At the elbow joint of a robot arm, eight M8 screws of class 12.9 clamp a cast aluminium arm to a gear unit, and the joint passes up to 612 N m by friction. The screws are tightened to 37 N m, and this part keeps their heads from sinking into the aluminium. Taken from the joint's axis, they stand evenly on a 66 mm circle with heads 13 mm across; a cover's skirt surrounds them with 83 mm inside, and a 16 mm spacer stands in the middle. The place is covered, though some oil mist gets in. 400 are needed a year.

Each screw pulls about 37 / (0.2 × 0.008) = 23 kN. Over the 69 mm² under a head with a 9 mm hole that is 335 MPa, which cast aluminium would not bear. S355 steel does, if only just.

One ring is simpler than eight loose washers and spreads the load further. It is 81 mm outside, 1 mm clear of the cover all round, and 48 mm inside, well clear of the spacer. Its face on the casting is about 2,830 mm², so the mean pressure falls to 8 × 23,000 / 2,830 = 65 MPa. A thickness of 5 mm lets the load fan out from each head.

The shape is flat with plain round holes, so it is laser-cut. Blackening is enough protection under the cover.

CAD program (FreeCAD, mm):

```python
"""J3 pressure ring."""

import math
import FreeCAD as App
import Part
from FreeCAD import Vector

CLEARANCE = {3: 3.4, 4: 4.5, 5: 5.5, 6: 6.6, 8: 9, 10: 11, 12: 13.5}


def polar(radius, angle):
    return radius * math.cos(math.radians(angle)), radius * math.sin(math.radians(angle))


def circle_of(pcd, count, start=None):
    """Evenly spaced spots, half a pitch off the x axis unless a start is given."""
    return [polar(pcd / 2, (180 / count if start is None else start) + 360 * k / count) for k in range(count)]


output_screws = (66, 8, 8)  # circle, count, thread
output_spots = circle_of(*output_screws[:2])

HUB_RING_T = 5  # steel under the heads of the output screws, which would sink into the casting

ring = Part.makeCylinder(output_screws[0] / 2 + 7.5, HUB_RING_T)
window = Part.makeCylinder(output_screws[0] / 2 - 9, HUB_RING_T)
holes = [Part.makeCylinder(CLEARANCE[output_screws[2]] / 2, HUB_RING_T, Vector(x, y, 0)) for x, y in output_spots]

result = ring.cut([window] + holes)
Part.show(result)
```
